When a forklift stacks on a cross slope, the raised load pushes one side of the fixed mast outward at the top. This piece ties both sides together there.

Datum: truck's centre plane for y, rear face of the moving mast for x (forward positive), floor for z; mm.

- It joins two upright plates with inner faces at y ±345. Their usable area runs from x -210 to -100 and from z 1,900 to 1,980.
- Lift chains run up and down at x -101 and forward of that. Stay 10 clear.
- Side force 7 kN, either way.
- The driver looks forward past it.
- 120 a year.

The tie is 690 mm long. Whichever side the load pushes outward, the tie is pulled: 7,000 / (99 x 10) = 7 N/mm², very little for S355. Its thickness is a reserve for a knock from outside, which would press it and could buckle it. A strip 99 mm wide and 10 mm thick has I = 99 x 10³ / 12 = 8,250 mm⁴. It buckles at π² x 206,000 x 8,250 / 690² = 35 kN, five times the load. At 5 mm it would still hold the pull, but buckle at 4.4 kN.

S355 plate, cut as a plain rectangle, is all this needs. It has no holes or bends.

It leans at about 40°, from x -198, z 1,908 to x -122, z 1,972. Lying diagonally, the 99 mm width fits on the side plates. It also stiffens the mast top both fore-and-aft and vertically. Its front edge stays 21 mm behind the chains.

The part in build123d (millimetres):

```python
"""Top brace, drawn flat: x runs up its slope from the rear edge, y from the truck's centre plane, z from its lower face.

BRACE gives (x, z) of the lower face's two edges on the truck, with x from the front axle, 142 behind the moving mast's rear face.
"""

import math
from build123d import *

MAST_Y = 345


def rect(x0, x1, y0, y1, r=0):
    return [(x0, y0, r), (x1, y0, r), (x1, y1, r), (x0, y1, r)]


def line_of(corners, closed=True):
    """Lines through corners (x, y); a third number rounds that corner."""
    points, runs = [Vector(c[0], c[1]) for c in corners], []
    for k, (c, p) in enumerate(zip(corners, points)):
        if len(c) < 3 or not c[2]:
            runs.append((p, None, p))
            continue
        a, b = (points[k - 1] - p).normalized(), (points[(k + 1) % len(points)] - p).normalized()
        half = math.radians(a.get_angle(b)) / 2
        runs.append((p + a * (c[2] / math.tan(half)), p + (a + b).normalized() * (c[2] / math.sin(half) - c[2]), p + b * (c[2] / math.tan(half))))
    edges = []
    for k, (start, middle, end) in enumerate(runs):
        if middle is not None:
            edges.append(Edge.make_three_point_arc(start, middle, end))
        onward = runs[(k + 1) % len(runs)][0]
        if (closed or k + 1 < len(runs)) and (onward - end).length > 1e-6:
            edges.append(Edge.make_line(end, onward))
    return Wire(edges)


def face_of(corners, inset=0):
    wire = line_of(corners)
    face = Face(wire.offset_2d(-inset, Kind.INTERSECTION) if inset else wire)
    return face if face.normal_at().Z > 0 else -face


BRACE = ((-56, 1908), (20, 1972))
t = 10
corners = rect(0, math.dist(*BRACE), -MAST_Y, MAST_Y)
holes = None
windows = ()
cut = ()

with BuildPart() as piece:
    with BuildSketch():
        add(corners if isinstance(corners, Face) else face_of(corners))
        for window in windows:
            add(face_of(window), mode=Mode.SUBTRACT)
        for d, centres in (holes or {}).items():
            with Locations(*centres):
                Circle(d / 2, mode=Mode.SUBTRACT)
    extrude(amount=t)
    if cut:
        add(list(cut), mode=Mode.SUBTRACT)

result = piece.part
```
